A spraying drone's chemical tank breathes through this cap, which the farmer unscrews with wet gloves; 1,000 a year. It screws onto a neck of 50 mm outside with a 5 mm pitch thread over its top 14 mm, and presses a flat gasket that is 1.6 mm thick when squeezed. A rubber valve snaps into an 8 mm hole in a 3 mm wall at its centre: its duckbill lets air in as the pumps draw up to 15 L/min, and its umbrella, 20 mm across, lies on top and lifts to let pressure out through openings beneath it.

Pesticide and fertiliser decide the material: polypropylene resists both and is cheap to mould. The cap is moulded plain, then bored and threaded, which spares the mould an unscrewing core at 1,000 a year.

The top is 3 mm thick, as the valve needs, with its 8 mm hole in the middle. Four 2.5 mm holes on a 14.5 mm circle let pressure out. They reach from 12 to 17 mm across, so they clear the valve's stem and lie fully under the 20 mm umbrella, which closes them.

The skirt hangs 15 mm below the top. Less the gasket, 13.4 mm of it covers the neck's 14 mm thread. It is 57 mm across at its rim, 3.5 mm thick outside the thread, and has 1° of draft. Twelve round ribs give a wet glove its grip, and the upper edge is rounded by 2.5 mm.

The part in FreeCAD (millimetres):

```python
"""Vent cap."""

import math
import FreeCAD as App
import Part
from FreeCAD import Vector

FAR = 1000
DRAFT = 1
VENT_D = 50
LID_WALL = 3
LID_SKIRT = 3.5
LID_H = 18
BREATHER_D = 8
RELIEF_D = 2.5
RELIEF_PCD = 14.5


def tan(degrees):
    return math.tan(math.radians(degrees))


def polar(radius, count, z=0):
    """Points evenly spaced on a circle about the z axis, the first on +x."""
    angles = [2 * math.pi * i / count for i in range(count)]
    return [Vector(radius * math.cos(a), radius * math.sin(a), z) for a in angles]


def boss(d, height, base, draft=DRAFT):
    """A drafted post, d across at its root."""
    tip = d / 2 - height * tan(draft)
    return Part.makeCone(d / 2, tip, height, base)


def bore(d, depth):
    """The tool for a plain hole from z = 0, along -z."""
    return Part.makeCylinder(d / 2, depth, Vector(0, 0, -depth))


def through(d, place=Vector(0, 0, 0), length=FAR):
    return Part.makeCylinder(d / 2, length, place - Vector(0, 0, length / 2))


def screw_cap(d, ribs):
    """z = 0 lies on the gasket over the neck's mouth."""
    bottom = LID_WALL - LID_H
    cap = boss(d + 2 * LID_SKIRT, LID_H, Vector(0, 0, bottom))
    rim = [e for e in cap.Edges if abs(e.CenterOfMass.z - LID_WALL) < 0.01]
    cap = cap.makeFillet(2.5, rim)
    posts = [boss(3, LID_H - 3, p) for p in polar(d / 2 + LID_SKIRT, ribs, bottom)]
    cap = cap.multiFuse(posts).removeSplitter()
    return cap.cut(bore(d, LID_H))


cap = screw_cap(VENT_D, 12)
cap = cap.cut(through(BREATHER_D))
for place in polar(RELIEF_PCD / 2, 4):
    cap = cap.cut(through(RELIEF_D, place))

result = cap.removeSplitter()
Part.show(result)
```
